This part is the bed along the middle of a rail carriage with a screw-driven lift. Its top is the datum height; x counts forward from the carriage's middle, y from its centre line.

- Side beams: inner faces at y ±220, front ends at x 1,002.
- A cross beam stands on the bed at x -140 and brings the screw's 49 kN, pushing forward 65 above the bed. Its ends are welded to the side beams, which take the tilting moment. The side beams hold against the 49 kN near x -500.
- Lift gear unit: four M10 screws at x -515 and -410, y ±98.
- Four cover pillars, screwed from below with M8: x -330 and 300, y ±56.
- A front cross tube rests on the bed from x 885 to 985.
- Control box, 185 long and 270 wide, from x 1,008, centred on y 120. M6 screws from below at x 1,038 and 1,180, y 2 and 150. Cables leave down through an area 50 x 182 centred on x 1,135. An M4 earth screw is at x 1,156, y -2.
- Blocks with guide rollers stand at bed level outside y ±127, from x -755 to -645 and from 767 to 877.
- 36 a year.

Everything here stands on one level, so a single flat plate can be bed, tie and shelf together: 15 mm S235, laser-cut, then drilled and tapped in a jig.

The screw's 49 kN runs back from the cross beam to the side beams. Between them the plate is a strip 140 mm wide, so the pull is 49,000 / (140 x 15) = 23 MPa. The tilting moment goes through the cross beam's ends into the side beams, not through this strip. At x -580 to -360 it widens into wings that reach both side beams, with 220 mm of weld length on each. The gear unit's four M10 threads are in those wings, close to the beams that hold it. A sloped edge leads from strip to wing.

Forward of the gear unit the narrow strip leaves room on both sides. It runs under the front cross tube and ends in an offset shelf for the box. A 64 x 216 mm opening there clears the cables and the screw heads of their entry frame. Box and pillar holes are clearance holes, as their screws come from below.

CAD program (CadQuery, mm):

```python
"""Spine. Bed of the lift drive, with wings to both side beams and the shelf of the control box.

z = 0 is the underside; the top, which is the datum height, lies at z = 15.
"""

import math
import cadquery as cq

CLEAR = {4: 4.5, 5: 5.5, 6: 6.6, 8: 9, 10: 11, 12: 14, 16: 18, 24: 26}
SIDE_IN = 220
CROSS_X = (-830, 935)
SPINE_T, SPINE_HALF, WING_X = 15, 70, (-580, -360)
ARM = 625
PIVOT_X = -500
RISE_OPEN = 900  # between lower and upper pivots
SPAN_OPEN = math.sqrt((2 * ARM) ** 2 - RISE_OPEN ** 2)
LIFT_GEAR_X = -385
LIFT_BOLTS = [(x, s * 98) for x in (-130, -25) for s in (-1, 1)]
HEAD_L = 70
COUPLING_X = -375
COUPLING_L = 90
PILLAR_W, PILLAR_Y, BUMPER = 25, 56, 20
PILLAR_X = PIVOT_X + SPAN_OPEN - HEAD_L / 2 - BUMPER - PILLAR_W / 2
PILLARS = [(x, s * PILLAR_Y) for x in (COUPLING_X + COUPLING_L / 2, PILLAR_X) for s in (-1, 1)]
BOX_X, BOX_Y = 1008, 120
BOX_D = 185
BOX_W = 270
BOX_BOLTS = [(x, y) for x in (30, 172) for y in (-118, 30)]  # driven from below, between the rails
ENTRY_X = 127
ENTRY = (50, 182)
CHASSIS_EARTH = (148, -122)

neck, front = CROSS_X[1] - 30, BOX_X + BOX_D
near, far = BOX_Y - BOX_W / 2, BOX_Y + BOX_W / 2

entry = (
    cq.Workplane("XY")
    .center(BOX_X + ENTRY_X, BOX_Y)
    .rect(ENTRY[0] + 14, ENTRY[1] + 34)
    .extrude(SPINE_T)
    .edges("|Z")
    .fillet(8)
)

result = (
    cq.Workplane("XY")
    .polyline([
        (WING_X[0], -SIDE_IN), (WING_X[1], -SIDE_IN), (WING_X[1], -2 * SPINE_HALF), (WING_X[1] + SPINE_HALF, -SPINE_HALF),
        (CROSS_X[1] + 30, -SPINE_HALF), (CROSS_X[1] + 30, near), (front, near), (front, far), (BOX_X, far),
        (BOX_X, SIDE_IN - 20), (neck, SIDE_IN - 20), (neck, SPINE_HALF), (WING_X[1] + SPINE_HALF, SPINE_HALF),
        (WING_X[1], 2 * SPINE_HALF), (WING_X[1], SIDE_IN), (WING_X[0], SIDE_IN),
    ])
    .close()
    .extrude(SPINE_T)
    .cut(entry)
    .faces(">Z")
    .workplane(origin=(0, 0, SPINE_T))
    .pushPoints([(LIFT_GEAR_X + x, y) for x, y in LIFT_BOLTS])
    .hole(10)
    .pushPoints(PILLARS)
    .hole(CLEAR[8])
    .pushPoints([(BOX_X + x, BOX_Y + y) for x, y in BOX_BOLTS])
    .hole(7)
    .pushPoints([(BOX_X + CHASSIS_EARTH[0], BOX_Y + CHASSIS_EARTH[1])])
    .hole(4)
)
```
